Needed: 30,000 a year of the turning member of a tea-urn tap, which shuts the water and carries the lever. Datum, tap open: turning axis Z, water axis X at Z 0.
- Seat: taper 1:6 on diameter, 12 mm at Z 0, from Z −8 to 14, with 6 mm ports on X. Metal seal, 50 kPa; sinks 1 mm with wear.
- Washer: 6.7 mm D hole, flat at X 2.7, top at Z −9.
- Spring: 6.8 mm inside, Z −9.8 to −14.8, pulling down 35 N.
- Nut: M5 x 0.5, 6 mm thread, seats at Z −14.8.
- Lever stud: M6 along +X at Z 29.4. Its 9 mm collar seats at X 5.6; 8.5 mm enters, the first 1.5 plain. An 11.5 mm spigot surrounds the collar.
- Stop pin: 2.5 x 8 mm, radial at Z 13, 135° from the lever, tip radius 8.5.
- Turns 90°; 150 N down at X 50. Drinking water, 100 °C.

All the outside diameters share one axis, so the plug is turned from bar: brass CW617N in the parts list, ordered as lead-free CW724R. The cone is lapped to its seat and left bare; the head is polished and chromed.

The 6 mm cross hole matches the ports. Shallow countersinks remove the edges that would scrape the seat, and still leave 2.9 mm of land on each side when shut.

The 6.5 mm stem has a flat 2.6 mm from the axis to drive the washer, and ends in a shoulder where the nut locks. A 1.2 mm undercut lets the nut reach it. The M5 tail is smaller than the flat, so its thread stays whole.

The hub is 14.5 mm across. An 11.8 mm spot face gives the stud's collar a seat all round, and a 6.1 mm mouth clears the plain shank. Under the lean the 10.2 mm neck sees 7.5 N m / 104 mm³ = 72 MPa.

The model, in OpenSCAD:

```openscad
// Plug.

$fn = 96;

BOTTOM_Z = -12;
PORT_D = 6;
SEAT_D = 12;  // cone at the ports, and its taper on the diameter
TAPER = 1 / 6;
SEAT_Z0 = -8;
HUB_D = 14.5;
HUB_Z0 = 23;
HUB_Z1 = 35.8;
HUB_R = 1.3;
COLLAR_D = 14.3;
COLLAR_Z = 18;
NECK_Z = 22;
NECK_D = 10.2;
NECK_R = 9;
BUTTON_D = 11.5;
BUTTON_Z = 38.5;
BUTTON_R = 0.8;
BEAD_R = 0.4;
GROOVE_D = 9.6;
GROOVE_Z = 37.2;
COVE_R = 0.4;
PORT_SINK_D = 8.2;  // countersinks break the cross hole's edges where they sweep the seat
STEM_D = 6.5;  // its flat drives the keyed washer, its shoulder seats the nut
STEM_FLAT = 2.6;
TAIL_D = 5;
TAIL_L = 5;
TAIL_CHAMFER = 0.3;
UNDERCUT_D = 4.3;  // lets the nut run up to the shoulder
UNDERCUT_W = 1.2;
LEVER_Z = (HUB_Z0 + HUB_Z1) / 2;
LEVER_X = 5.6;
SPOT_FACE_D = 11.8;  // spot face that seats the stud's collar all round
HUB_CLEAR_D = 6.1;  // the mouth clears the stud's plain shank
HUB_THREAD_L = 10;
HUB_HOLE_L = 11.5;
PIN_D = 2.5;
PIN_HOLE_L = 9;
PIN_Z = 13;  // its place with the tap open
PIN_TIP_R = 8.5;
PIN_ANGLE = 135;
WASHER_T = 1.4;
NUT_POCKET_L = 1;
NUT_GAP = 0.4;
STUD_D = 6;
STUD_PITCH = 1;
STUD_RUN_OUT = 1.5;
CONE_Z1 = (COLLAR_D - SEAT_D) / TAPER;
WASHER_Z = BOTTOM_Z - WASHER_T;
NUT_Z = WASHER_Z - NUT_GAP;
SHOULDER_Z = NUT_Z - NUT_POCKET_L;
TAIL_Z = SHOULDER_Z - TAIL_L;

ARC_STEPS = 8;
EPS = 0.01;

// Radius of plug and seat at a height.
function cone_r(z) = (SEAT_D + TAPER * z) / 2;

// Points of an arc about c, from angle a0 to a1.
function arc(c, r, a0, a1) =
    [for (i = [0:ARC_STEPS]) c + r * [cos(a0 + (a1 - a0) * i / ARC_STEPS),
                                     sin(a0 + (a1 - a0) * i / ARC_STEPS)]];

// Points of an arc from p to q that bows to the left of its chord.
function bow(p, q, r) =
    let (
        d = q - p,
        l = norm(d),
        c = (p + q) / 2 + [d[1], -d[0]] / l * sqrt(r * r - l * l / 4),
        u = p - c,
        v = q - c
    )
    arc(c, r, atan2(u[1], u[0]), atan2(v[1], v[0]));

// Half section from the tail up: stem, cone, collar, neck, hub, groove and button.
module plug_profile() {
    polygon(concat(
        [
            [0, TAIL_Z],
            [TAIL_D / 2 - TAIL_CHAMFER, TAIL_Z],
            [TAIL_D / 2, TAIL_Z + TAIL_CHAMFER],
            [TAIL_D / 2, SHOULDER_Z - UNDERCUT_W],
            [UNDERCUT_D / 2, SHOULDER_Z - UNDERCUT_W],
            [UNDERCUT_D / 2, SHOULDER_Z],
            [STEM_D / 2, SHOULDER_Z],
            [STEM_D / 2, SEAT_Z0],
            [cone_r(SEAT_Z0), SEAT_Z0],
            [COLLAR_D / 2, CONE_Z1]
        ],
        bow([COLLAR_D / 2, COLLAR_Z], [NECK_D / 2, NECK_Z], NECK_R),
        arc([NECK_D / 2 + COVE_R, HUB_Z0 - COVE_R], COVE_R, 180, 90),
        arc([HUB_D / 2 - HUB_R, HUB_Z0 + HUB_R], HUB_R, -90, 0),
        arc([HUB_D / 2 - HUB_R, HUB_Z1 - HUB_R], HUB_R, 0, 90),
        arc([GROOVE_D / 2 + COVE_R, HUB_Z1 + COVE_R], COVE_R, 270, 180),
        arc([GROOVE_D / 2 + COVE_R, GROOVE_Z - COVE_R], COVE_R, 180, 90),
        arc([BUTTON_D / 2 - BEAD_R, GROOVE_Z + BEAD_R], BEAD_R, -90, 0),
        arc([BUTTON_D / 2 - BUTTON_R, BUTTON_Z - BUTTON_R], BUTTON_R, 0, 90),
        [[0, BUTTON_Z]]
    ));
}

module cross_hole() {
    sink_r = (PORT_SINK_D + HUB_D - SEAT_D) / 2;
    rotate([0, 90, 0])
        cylinder(h = HUB_D, d = PORT_D, center = true);
    for (a = [0, 180])
        rotate([0, 0, a])
            translate([HUB_D / 2, 0, 0])
                rotate([0, -90, 0])
                    cylinder(h = sink_r, r1 = sink_r, r2 = 0);
}

// Hole that goes down from z = 0.
module hole(d, depth) {
    translate([0, 0, -depth])
        cylinder(h = depth + EPS, d = d);
}

difference() {
    rotate_extrude()
        plug_profile();

    // cross hole
    cross_hole();

    // flat
    translate([STEM_FLAT, -STEM_D / 2, SEAT_Z0])
        mirror([0, 0, 1])
            cube([STEM_D, STEM_D, SEAT_Z0 - TAIL_Z]);

    // lever's seat and thread
    translate([LEVER_X, 0, LEVER_Z])
        rotate([0, 90, 0]) {
            cylinder(h = HUB_D, d = SPOT_FACE_D);
            hole(HUB_CLEAR_D, STUD_RUN_OUT);
            hole(STUD_D, HUB_THREAD_L);
            hole(STUD_D - STUD_PITCH, HUB_HOLE_L);
        }

    // pin hole
    rotate([0, 0, PIN_ANGLE])
        translate([PIN_TIP_R - PIN_HOLE_L, 0, PIN_Z])
            rotate([0, 90, 0])
                cylinder(h = PIN_HOLE_L, d = PIN_D);
}
```
